We need the lid over a spraying drone's flight electronics, 4,000 a year. Datum: the drone's centre, with z = 0 at the lid's rim.

- **Body below:** its edge has 20 corners. One quarter has (168, 32), (162, 55.4), (129, 112.6), (66, 132) and (33, 168), mirrored in x and y; stay 0.5 mm inside it. A 3 mm foam seal lies on the edge and works at 2 mm.
- **Posts:** six, 8.6 mm across, at radius 157 and 30, 90, 150... degrees. Their tops are at z = 5, each with an M3 thread.
- **Inside:** modules up to 16 mm high and cables up to 24 mm, above a deck whose top is at z = 0 and whose corners are at (±110, ±26) and (±44, ±68). One module is a satellite receiver with a compass, which must see the sky.

It meets sun, farm chemicals, a washing hose and rotor wash, and comes off for service.

The satellite receiver rules out metal, and sun rules out plastics that chalk, so the lid is injection-moulded in ASA with a 1.6 mm wall.

It is a dome of stepped tiers, 48 mm high, which sheds water and is stiffer than a flat roof. The sides lean in by 4 degrees, so it leaves the mould easily.

Six wells go down from the roof to the posts. Their floors bear on the posts at z = 5, so the screws tighten on something solid and the foam stays at 2 mm. The screw holes are slots of 4.2 x 3.6 mm that point to the centre. Around an M3 screw that leaves 0.6 mm each way, or 1.2 mm across the lid, for shrinkage.

The wells catch rain and hose water, their slots lie inside the foam ring, and the screws' heads don't seal them, so from an open well water could seep through to the electronics. A soft EPDM rubber plug, 8 mm across and 3 mm long, is therefore pressed into each well above the screw's head. The well is 7.1 to 7.3 mm wide there, which squeezes the plug by 0.7 to 0.9 mm. It ends about level with the roof, and is hooked out with a pick when the lid comes off for service.

An upright patch on the tail's wall takes the gate, clear of the sealing rim. Inside corners are rounded: 0.8 mm under the roof and 2 mm at the rim's corners.

The part in build123d (millimetres):

```python
"""Canopy."""

import math
from functools import cache
from build123d import *

ARM_ANGLES = range(30, 360, 60)
FACE_R, FACE_HALF, TAIL_HALF, WAIST = 168, 33, 32, (66, 132)
BODY_TOP = 30
CANOPY_POST_R, CANOPY_POST_TOP = 157, 37
CANOPY_WALL = 1.6
SEAL_GAP = 2
CANOPY_COVE, RIM_COVE, TIER_COVE = 0.8, 2, 1.2   # radii under the roof, in the rim's corners, and at the foot of each tier
CANOPY_SLOT = (4.2, 3.6)                      # under the screws' heads; the slots point to the middle, and take 1.2 of shrinkage across the canopy
GATE_PAD = (20, 3.5)
BRIM, SHOULDER, HAUNCH, SPINE = (0, 26, 900), (-20, 41, 440), (0, 35, 520), (-20, 48, 460)
SHOULDER_PLAN = [(-185, -62), (-20, -128), (50, -122), (5, -60), (5, 60), (50, 122), (-20, 128), (-185, 62)]
HAUNCH_PLAN = [(-40, -116), (60, -114), (185, -70), (185, 70), (60, 114), (-40, 116)]
SPINE_PLAN = [(-190, -42), (-30, -88), (190, -48), (190, 48), (-30, 88), (-190, 42)]


def tan(angle):
    return math.tan(math.radians(angle))


def polar(angle, r, across=0):
    """The point r along a bearing and so far to its left."""
    v = Vector(r, across).rotate(Axis.Z, angle)
    return v.X, v.Y


def all_round(quarter):
    """A whole outline from its first quarter."""
    half = [*quarter, *((-x, y) for x, y in reversed(quarter))]
    return [*half, *((x, -y) for x, y in reversed(half))]


def inset(points, depth):
    """An anticlockwise outline moved inward, with mitred corners."""
    corners, moved = [Vector(p) for p in points], []
    for before, here, after in zip(corners[-1:] + corners, corners, corners[1:] + corners[:1]):
        a, b = (Vector(0, 0, 1).cross(way).normalized() for way in (here - before, after - here))
        moved.append(here + (a + b) * (depth / (1 + a.dot(b))))
    return [(p.X, p.Y) for p in moved]


def prism(points, *levels):
    """An outline lofted through levels of (z, inset), with plane sides."""
    rims = [[(x, y, z) for x, y in inset(points, depth)] for z, depth in levels]
    sides = [(low[k - 1], low[k], high[k], high[k - 1]) for low, high in zip(rims, rims[1:]) for k in range(len(points))]
    return Solid(Shell([Face(Wire.make_polygon(corners)) for corners in (rims[0], *sides, rims[-1])]))


def peg(d, start, end, draft=0):
    """A round boss or pin of diameter d at start, which narrows by the draft toward its end."""
    way = Vector(end) - Vector(start)
    plane = Plane(start, z_dir=way)
    return Solid.make_cone(d / 2, d / 2 - way.length * tan(draft), way.length, plane) if draft else Solid.make_cylinder(d / 2, way.length, plane)


def creases(solid, way, least=10):
    """The edges of a solid whose faces turn outward (way 1) or inward (way -1) by more than the least angle."""
    sides = {}
    for face in solid.faces():
        for edge in face.edges():
            sides.setdefault(edge, []).append((face, edge))

    def turn(first, second):
        (face, edge), point = first, first[1] @ 0.5
        a, b = face.normal_at(point), second[0].normal_at(point)
        return math.copysign(a.get_angle(b), a.cross(b).dot(edge % 0.5))

    return ShapeList(edge for edge, pair in sides.items() if len(pair) == 2 and way * turn(*pair) > least)


def standing(*size):
    """A box on z = 0, added to the piece that is being built."""
    return Box(*size, align=(Align.CENTER, Align.CENTER, Align.MIN))


BODY_PLAN = all_round([(FACE_R, TAIL_HALF), polar(30, FACE_R, -FACE_HALF), polar(30, FACE_R, FACE_HALF), WAIST, (FACE_HALF, FACE_R)])


def canopy_form(depth):
    """The dome, so far inside its skin: a brim, shoulders, haunches and a spine, each with its own crown."""
    def crown(tier):
        x, height, radius = tier
        return Pos(x, 0, height - radius) * Rot(90, 0, 0) * Rot(0, 0, -90) * Solid.make_sphere(radius - depth)

    low = -3 if depth else 0
    with BuildPart() as form:
        add(prism(BODY_PLAN, (low, 0.5 + depth + low * tan(4)), (60, 0.5 + depth + 60 * tan(4))))
        with BuildPart(mode=Mode.INTERSECT):
            add(Solid.make_box(400, 400, 80, Plane((-200, -200, -10))) & crown(BRIM))
            for plan, tier in ((SHOULDER_PLAN, SHOULDER), (HAUNCH_PLAN, HAUNCH), (SPINE_PLAN, SPINE)):
                add(prism(plan, (1, depth * 1.2), (49, depth * 1.2 + 48 * tan(32))) & crown(tier))
    return form.part


@cache
def make_canopy():
    """A soft rubber plug, 8 x 3, is pressed into each well above its screw's head and keeps water from the slot."""
    seat = CANOPY_POST_TOP - BODY_TOP - SEAL_GAP
    posts = [polar(a, CANOPY_POST_R) for a in ARM_ANGLES]
    with BuildPart() as room:
        add(canopy_form(CANOPY_WALL))
        add([peg(12.4, (*p, 30), (*p, seat), 2) for p in posts], mode=Mode.SUBTRACT)
        fillet([edge for way in (1, -1) for edge in creases(room.solid(), way) if abs((edge % 0.5).Z) > 0.95], RIM_COVE)
        fillet([edge for edge in creases(room.solid(), 1, 40) if edge.center().Z > 0], CANOPY_COVE)
    with BuildPart() as canopy:
        add(canopy_form(0))
        fillet(creases(canopy.solid(), -1, 40), TIER_COVE)
        with Locations((FACE_R - 1, 0)):
            standing(1, *GATE_PAD)
        add([room.part, *(peg(8.6, (*p, 30), (*p, seat + CANOPY_WALL), 2) for p in posts)], mode=Mode.SUBTRACT)
        with BuildSketch():
            with PolarLocations(CANOPY_POST_R, len(ARM_ANGLES), ARM_ANGLES[0]):
                SlotOverall(*CANOPY_SLOT)
        extrude(amount=12, mode=Mode.SUBTRACT)
    return canopy.part


result = make_canopy()
```
